A small drive housing, which rolls a robot's forearm, has to hang on the larger flange of the elbow. This part joins them. Distances run outward from the flange's face.

- Flange: 128 mm across, with a 100 mm recess 1.5 mm deep, twelve M4 threads through it on a 112 mm circle from 0°, and a 4 mm dowel at 15°, 3.5 mm out. Twelve screw heads, 8.5 mm wide on a 68 mm circle from 15°, stand 3.5 mm out of its face.
- Housing: its neck, 82 mm across, meets the part at 11 mm. It has a 62 mm bore 4 mm deep, twelve M3 threads on a 71 mm circle from 0° for 7 mm of screw, and a 3 mm dowel at 15°, 2.5 mm out. Beyond the neck it reaches 52 mm from the axis.
- Harness: 46 mm clear on the axis.
- The housing goes on first, then both go onto the flange.
- 204 N m peak twist; up to 204 N m peak tilt, when the robot's base starts or stops; wet; 150 a year.

Two screw rings that face opposite ways settle the shape. The M3 screws go in from the flange side before the parts meet, so I turn an 80 mm hollow there; it also clears the flange's screw heads. The M3 heads reach 0.5 mm past those, but stand midway between them, 2.2 mm clear. The M4 screws go in from the housing side. Their 7 mm heads start 52.5 mm from the axis, just outside the housing.

The floor under the M3 heads is 5 mm thick, so M3 × 12 screws bite 7 mm. They are of class 12.9: at 3.5 kN each they hold 12 × 3.5 × 35.5 × 0.15 = 224 N m, only a tenth above the peak. The M4 heads are sunk 2.2 mm below the surface.

A 99.97 mm spigot centres the plate in the flange, whose dowel runs in a radial slot. A second spigot, 3 mm high, enters the housing. The bore is 54 mm for the harness. Turned from 6061-T6 hollow bar, drilled from both sides and painted, with the spigots, both joint faces and the seats under all screw heads masked, since paint under a head creeps and slackens the screw. Anaerobic sealant on the joint faces keeps the wet out.

The part in FreeCAD (millimetres):

```python
"""Elbow plate. z = 0 is the elbow drive's turning seam; the flange's face lies at z = -11, and outward is -z."""

import math
import FreeCAD as App
import Part
from FreeCAD import Vector


class Screws:
    """A ring of screws."""

    def __init__(self, size, length, count, pcd, start=0):
        self.size, self.length, self.count, self.pcd, self.start = size, length, count, pcd, start


ELBOW_OFFSET = 143  # upper arm back to the forearm
LEAD = 0.5  # lead-in chamfer
FIT = 0.03  # play of a pilot in a turned bore, off the shaft
PILOT = 0.08  # the same in a housing's milled bore
THREADS = {3: dict(clear=3.4, sink=6), 4: dict(clear=4.5, sink=7.5)}


def polar(radius, degrees):
    return radius * math.cos(math.radians(degrees)), radius * math.sin(math.radians(degrees))


LARGE = dict(
    neck_z=64,
    dowel=(4, 8),
    dowel_out=3.5,
    output_screws=Screws(5, 16, 12, 68, 15),
    deck=-9.5,  # under the output screws' heads
)
SMALL = dict(
    neck_x=57,
    neck_pilot=62,
    neck_screws=Screws(3, 8, 12, 71),
    dowel=(3, 6),
    dowel_out=2.5,
)
DOWEL_ANGLE = 15
DOWEL_SLOT = 0.6  # beside a close pilot, a dowel's way is a slot this much longer than wide
RECESS = 3  # height of the spigot that enters the housing
ELBOW_PLATE, ELBOW_SPLIT = 128, -11
ELBOW_PILOT = 100
ELBOW_SCREWS = Screws(4, 12, 12, 112)
ELBOW_FLOOR = 5
ELBOW_Z = LARGE["neck_z"] + SMALL["neck_x"] - ELBOW_OFFSET
ELBOW_GRIP = 4.8


def section(*corners):
    """Half section of a turned piece, from corners (diameter, z) or (diameter, z, chamfer)."""
    spots = [Vector(c[0] / 2, 0, c[1]) for c in corners]
    points = []
    for k, corner in enumerate(corners):
        if len(corner) == 3:
            for other in (spots[k - 1], spots[(k + 1) % len(spots)]):
                way = other - spots[k]
                points.append(spots[k] + way * (corner[2] / way.Length))
        else:
            points.append(spots[k])
    return Part.Face(Part.makePolygon(points + points[:1]))


def ring(screws, z=0):
    """Places of a ring of screws on the face at z."""
    return [Vector(*polar(screws.pcd / 2, screws.start + 360 * k / screws.count), z) for k in range(screws.count)]


def beside(screws, angle, z=0):
    """Place of a dowel on a ring's circle."""
    return [Vector(*polar(screws.pcd / 2, angle), z)]


def holes(places, *steps, back=False):
    """Holes of steps (diameter, depth), down from each place; back: they go in toward +z."""
    way = Vector(0, 0, 1 if back else -1)
    return [Part.makeCylinder(diameter / 2, depth, place, way) for place in places for diameter, depth in steps]


def dowel_way(m):
    return m["dowel"][0] + 0.02, m["dowel_out"] + 1


def dowel_slot(screws, angle, z, width, depth):
    """It points at the axis, so that the pilot alone centres the piece and the dowel only clocks it."""
    x, r = screws.pcd / 2, width / 2
    x0, x1 = x - DOWEL_SLOT / 2, x + DOWEL_SLOT / 2
    wire = Part.Wire([
        Part.LineSegment(Vector(x0, -r, z), Vector(x1, -r, z)).toShape(),
        Part.Arc(Vector(x1, -r, z), Vector(x1 + r, 0, z), Vector(x1, r, z)).toShape(),
        Part.LineSegment(Vector(x1, r, z), Vector(x0, r, z)).toShape(),
        Part.Arc(Vector(x0, r, z), Vector(x0 - r, 0, z), Vector(x0, -r, z)).toShape(),
    ])
    slot = Part.Face(wire).extrude(Vector(0, 0, -depth))
    return slot.rotated(Vector(0, 0, 0), Vector(0, 0, 1), angle)


m, top, end = SMALL, LARGE["deck"] - 0.3, ELBOW_Z - RECESS
hollow, bore, floor = LARGE["output_screws"].pcd + 12, m["neck_pilot"] - 8, ELBOW_Z + ELBOW_FLOOR
pilot, neck_screws = m["neck_pilot"] - PILOT, m["neck_screws"]
plate = section((hollow, top, LEAD), (ELBOW_PILOT - FIT, top, 0.3), (ELBOW_PILOT - FIT, ELBOW_SPLIT), (ELBOW_PLATE, ELBOW_SPLIT, 0.3), (ELBOW_PLATE, ELBOW_Z, 1.5),
                (pilot, ELBOW_Z), (pilot, end, LEAD), (bore, end, LEAD), (bore, floor, LEAD), (hollow, floor))
plate = plate.revolve(Vector(0, 0, 0), Vector(0, 0, 1), 360)
plate = plate.cut(holes(ring(neck_screws, floor), (THREADS[neck_screws.size]["clear"], ELBOW_FLOOR)))
plate = plate.cut(holes(beside(neck_screws, DOWEL_ANGLE, ELBOW_Z), dowel_way(m), back=True))
thick, thread = ELBOW_SPLIT - ELBOW_Z, THREADS[ELBOW_SCREWS.size]
plate = plate.cut(holes(ring(ELBOW_SCREWS, ELBOW_Z), (thread["sink"] + 0.5, thick - ELBOW_GRIP), (thread["clear"], thick), back=True))
plate = plate.cut(dowel_slot(ELBOW_SCREWS, DOWEL_ANGLE, ELBOW_SPLIT, *dowel_way(LARGE)))

result = plate
Part.show(result)
```
